The rear housing of a 100 A, 380 V breaker holds three switched poles and a neutral off the panel, indoors, through 5 kA arcs; 100,000 are needed a year. From the panel, the centreline and the breaker's lower end, which lies 11 mm below the housing's own, M4 panel screws stand at ±29 mm, 17.5 and 218.5 mm up; M6 terminals at ±14.5 and ±43.5 mm, 17 and 219 mm up, take 17 mm lug palms, with nuts 10 mm across flats under straps 11.5 mm out. It also seats the line contacts 9 mm out, the mechanism's feet 9.5 mm out, the crossbar's 4.5 mm journals 143 mm up and 28 mm out, three trips 21.5 mm out, three 18 mm wide chutes, a 33 mm sensing ring, leakage board, solenoid, wire barrier and test contacts, and meets the cover 36 mm out, two terminal shields and a 108 × 194 × 1 mm insulating sheet behind.

Four live lanes have to be kept apart and off the panel, close to arcs. Compression-moulded BMC is a thermoset, so it does not melt there, and one pressing forms all the seats.

At the 29 mm terminal pitch, a 17.7 mm lug pocket and an 8.8 mm panel-screw well leave walls of (29 - 17.7 - 8.8)/2 = 1.25 mm. The side walls are 2.9 mm thick and the walls between poles 2.8 mm at their foot, meeting the floor with R1.5.

Each nut drops into a hexagon 10.3 mm across flats, which stops it turning, and the strap above shuts it in. Straps and mechanism are screwed down from behind. Those screws are live, so their heads sink at least 2.5 mm from the panel face, under the insulating sheet.

The crossbar's seats are open to the rim, so the assembled mechanism can be lowered in. The terminal mouths flare 3° because the mould's halves shut on each other there.

The model, in CadQuery:

```python
"""Base, drawn on its back: X across from the centreline, Y up from the breaker's lower end, Z out from the panel."""

from math import sqrt
import cadquery as cq

DRAFT = 0.5
SHUT_OFF = 3  # the lean of openings where a mould's halves shut on each other
WIDTH, HEIGHT, PITCH = 120, 236, 29
MID = HEIGHT / 2
BAYS = [(k - 1.5) * PITCH for k in range(4)]
POLES = BAYS[1:]
CENTRE = BAYS[2]
PARTITIONS = [-PITCH, 0, PITCH]
FLOOR = 3.5
RIM = 36
BASE_END = 11
ROOM_END = 26.5
PARTITION_END = 98
ROOM_WIDTH = 114.2
WELL_Y = 29.5
PEG_X, PEG_D, PEG_SLOT = 56.2, 4, 5
REAR_SHEET = (108, 194, 1)
FIBRE = 1
TERMINAL_Y = 17
STRAP_W = 15
STRAP_Z = 11.5
STRAP_END = 33
LUG_W = 17
NUT_AF = 10
NUT_H = 5.2
STRAP_SCREW_Y, LINE_SCREW_Y, LINE_Z, REAR_GRIP, COLLAR_D, COLLAR_H = 28, 198, 9, 3.6, 5, 1.4
CHUTE_Y = 177
CHUTE_L = 28.5
CHUTE_W = 16
CHEEK_Y = 5
CROSSBAR = (143, 28)
SQUARE = 5.5
JOURNAL_D = 4.5
FOOT_Z = 9.5
FOOT_X = 4.8
FOOT_SCREWS = (142, 158.5)
TRIP_SCREW_Y = 92.5
YOKE_Z = 21.5
YOKE_T = 2
YOKE_W = 11
PIP_Y = 110
PIP_D = 2.4
RING = (-5, 60.5, 23)
RING_D = 33
RING_H = 17
BRACKET_T = 1.2
BRACKET_Z = 40
BRACKET_SCREW = (54, 158.5)
CLIP_T = 0.3
BOARD_X, BOARD_Y, BOARD = -54, 80, (25, 80, 1.6)
BUTTON = (BAYS[3], 55)
LEAF_Y = 42
LEAF_Z = 35
LEAF_GAP = 3
TEST_CONTACT = (BAYS[3], 58)
POST_D = 6.4
PAN_H = 2.5


def both_ends(xs, y):
    return [(x, v) for v in (y, HEIGHT - y) for x in xs]


def row(xs, y):
    return [(x, y) for x in xs]


def flat_straps(y):
    """The four load terminals and the neutral's supply terminal."""
    return both_ends(BAYS, y)[:5]


WELLS = both_ends((-PITCH, PITCH), WELL_Y)
TERMINALS = both_ends(BAYS, TERMINAL_Y)
FRAME_SCREWS = [(CENTRE + s * FOOT_X, y) for s in (-1, 1) for y in FOOT_SCREWS]
STRAP_SCREWS = {STRAP_Z: flat_straps(STRAP_SCREW_Y), LINE_Z: row(POLES, LINE_SCREW_Y)}
REAR_SCREWS = {**STRAP_SCREWS, FOOT_Z: FRAME_SCREWS}
BRACKET_PIPS = [(BRACKET_SCREW[0], BRACKET_SCREW[1] + s * 5.2) for s in (-1, 1)]
CORINGS = [(both_ends([0], TERMINAL_Y + 2), 5.5, 9, RIM - 3), (row(POLES, TRIP_SCREW_Y), 10, 4.5, YOKE_Z - 14)]
CONTACT_POST_Z = LEAF_Z - LEAF_GAP - PAN_H - CLIP_T


def block(spots, w, l, z0, z1, r=0, draft=DRAFT):
    """Drafted pads or pockets, w by l at z0 and narrower at z1; round where l is None."""
    plan = cq.Workplane("XY", origin=(0, 0, z0)).pushPoints(spots)
    if l is None:
        plan = plan.circle(w / 2)
    elif r:
        plan = plan.placeSketch(cq.Sketch().rect(w, l).vertices().fillet(r))
    else:
        plan = plan.rect(w, l)
    return plan.extrude(z1 - z0, taper=draft)


def post(spots, d, z0, z1, draft=DRAFT):
    return block(spots, d, None, z0, z1, draft=draft)


def bore(spots, d, z0, z1):
    return post(spots, d, z0, z1, draft=0)


def terminal_mouths():
    """The flared mouths of the terminal pockets, stepping down to each strap and nut"""
    return (
        block(both_ends(BAYS, BASE_END - 3), LUG_W + 3, 10, RIM, STRAP_Z + 1.5, draft=SHUT_OFF)
        .union(block(TERMINALS, STRAP_W + 0.5, 21, STRAP_Z + 1.5, STRAP_Z, draft=SHUT_OFF))
        .union(block(both_ends(BAYS, BASE_END), 5.5, 6, STRAP_Z, STRAP_Z - NUT_H, draft=SHUT_OFF))
    )


room_top = HEIGHT - ROOM_END
base = block([(0, MID)], WIDTH, HEIGHT - 2 * BASE_END, RIM, 0, r=0.8)
base = base.cut(block([(0, MID)], ROOM_WIDTH, room_top - ROOM_END, RIM, FLOOR, r=2))

# Walls between the poles, with seats for the crossbar
base = base.union(
    block(row(PARTITIONS, (PARTITION_END + room_top + 1) / 2), 2.8, room_top + 1 - PARTITION_END, FLOOR, RIM)
)
base = base.edges().filter(lambda e: abs(e.Center().z - FLOOR) < 0.01).fillet(1.5)
for d, length in ((JOURNAL_D + 0.3, 3 * PITCH + 1), (SQUARE + 3, PITCH + 4)):
    seat = (
        cq.Workplane("YZ", origin=(CENTRE + length / 2, *CROSSBAR))
        .moveTo(-d / 2, 0)
        .threePointArc((0, -d / 2), (d / 2, 0))
        .lineTo(d / 2 + 0.2, 10)
        .lineTo(-d / 2 - 0.2, 10)
        .close()
        .extrude(-length - 1.5)
    )
    base = base.cut(seat)

# Chute pockets
base = base.union(block(row(POLES, room_top - 16), CHUTE_W + 4, 34, FLOOR, LINE_Z))
for reach, y, length in (
    (5.3, room_top - 3, 8),
    (6.7, CHUTE_Y + CHUTE_L + FIBRE + 1.8, 3),
    (5.3, CHUTE_Y + CHEEK_Y + 1, 5),
    (6.3, CHUTE_Y + CHEEK_Y - 1.5, 3),
):
    base = base.union(block(row(PARTITIONS, y), 2 * reach, length, FLOOR, RIM))
    base = base.union(block([(2 * PITCH - reach / 2, y)], reach, length, FLOOR, RIM))

# Terminal pockets, deep enough for a lug's barrel to pass under the shield's arch; each strap shuts its nut into a hexagon
base = base.union(block(flat_straps(STRAP_END - 4), STRAP_W - 1, 9.6, FLOOR, STRAP_Z))
base = base.cut(block(TERMINALS, LUG_W + 0.7, 20, RIM, STRAP_Z + 1.5))
base = base.cut(terminal_mouths())
flat = NUT_AF / 2 + 0.15
side = 2 * flat / sqrt(3)
hexagon = cq.Sketch().polygon(
    [
        (0, side),
        (-flat, side / 2),
        (-flat, -side / 2),
        (0, -side),
        (flat, -side / 2),
        (flat, side / 2),
        (0, side),
    ]
)
nuts = (
    cq.Workplane("XY", origin=(0, 0, STRAP_Z))
    .pushPoints(TERMINALS)
    .placeSketch(hexagon)
    .extrude(-NUT_H, taper=DRAFT)
)
base = base.cut(nuts)
base = base.cut(post(TERMINALS, 7, STRAP_Z, FLOOR - 0.5))

# Holes for M4 panel screws, the shields' pegs and the cover screws
base = base.cut(post(both_ends((-PITCH, PITCH), TERMINAL_Y + 0.5), 8.8, RIM, 8))
base = base.cut(post(both_ends((-PITCH, PITCH), TERMINAL_Y + 0.5), 4.6, 8, 0))
base = base.cut(bore(both_ends([-PEG_X], TERMINAL_Y), PEG_D, RIM, RIM - 6))
peg_slots = (
    cq.Workplane("XY", origin=(0, 0, RIM))
    .pushPoints(both_ends([PEG_X], TERMINAL_Y))
    .slot2D(PEG_SLOT, PEG_D)  # takes up the scatter of the pegs' distance
    .extrude(-6)
)
base = base.cut(peg_slots)
base = base.union(post(WELLS[:2], 9, FLOOR, RIM))
base = base.cut(post(WELLS, 2.5, RIM, RIM - 11))

# Seats for the mechanism, the trips and the sensing ring
base = base.union(block([(CENTRE, sum(FOOT_SCREWS) / 2)], 22, 31, FLOOR, FOOT_Z))
base = base.union(block(row(POLES, TRIP_SCREW_Y), YOKE_W + 4.5, 10, FLOOR, YOKE_Z + YOKE_T))
base = base.cut(block(row(POLES, TRIP_SCREW_Y), YOKE_W + 0.3, 12, YOKE_Z + YOKE_T, YOKE_Z))
base = base.union(block(row(POLES, TRIP_SCREW_Y + 12), 4, 18, FLOOR, YOKE_Z))
base = base.union(post(row(POLES, PIP_Y), PIP_D, YOKE_Z, YOKE_Z + YOKE_T))
base = base.cut(post(row(POLES, TRIP_SCREW_Y), 3.3, YOKE_Z, YOKE_Z - 11.5))
base = base.union(block([RING[:2]], 18, RING_H + 4.4, FLOOR, 11))
base = base.cut(cq.Workplane("XZ", origin=RING).circle(RING_D / 2).extrude((RING_H + 0.4) / 2, both=True))

# Guides for the board
base = base.union(
    block([(BOARD_X - 0.5, BOARD_Y + s * BOARD[1] / 2) for s in (-1, 1)], 8, 4.4, FLOOR, FLOOR + 14)
)
base = base.cut(
    block([(BOARD_X + BOARD[2] / 2, BOARD_Y)], BOARD[2] + 0.3, BOARD[1] + 0.6, FLOOR + 14, FLOOR)
)

# Posts for the test contact, its leaf and the solenoid, whose frame sits on two pips
base = base.union(block([BRACKET_SCREW], 5, 16, FLOOR, BRACKET_Z))
base = base.union(post(BRACKET_PIPS, PIP_D, BRACKET_Z, BRACKET_Z + BRACKET_T))
for spots, z in (
    ([TEST_CONTACT], CONTACT_POST_Z),
    ([(BUTTON[0], LEAF_Y)], LEAF_Z),
    ([BRACKET_SCREW], BRACKET_Z),
):
    base = base.union(post(spots, POST_D + 0.8, FLOOR, z))
    base = base.cut(post(spots, 2.5, z, z - 8.6))

# Live screws sink into the back, under the rear sheet
base = base.cut(block([(0, MID)], REAR_SHEET[0] + 0.6, REAR_SHEET[1] + 0.6, 0, REAR_SHEET[2], r=3))
for z, spots in REAR_SCREWS.items():
    base = base.cut(post(spots, 7.6, 0, z - REAR_GRIP))
    base = base.cut(bore(spots, 3.4, z - REAR_GRIP, z))
for z, spots in STRAP_SCREWS.items():
    base = base.cut(post(spots, COLLAR_D + 0.3, z, z - COLLAR_H - 0.2))
for spots, w, l, depth in CORINGS:
    base = base.cut(block(spots, w, l, 0, depth, r=1.5))

result = base
```
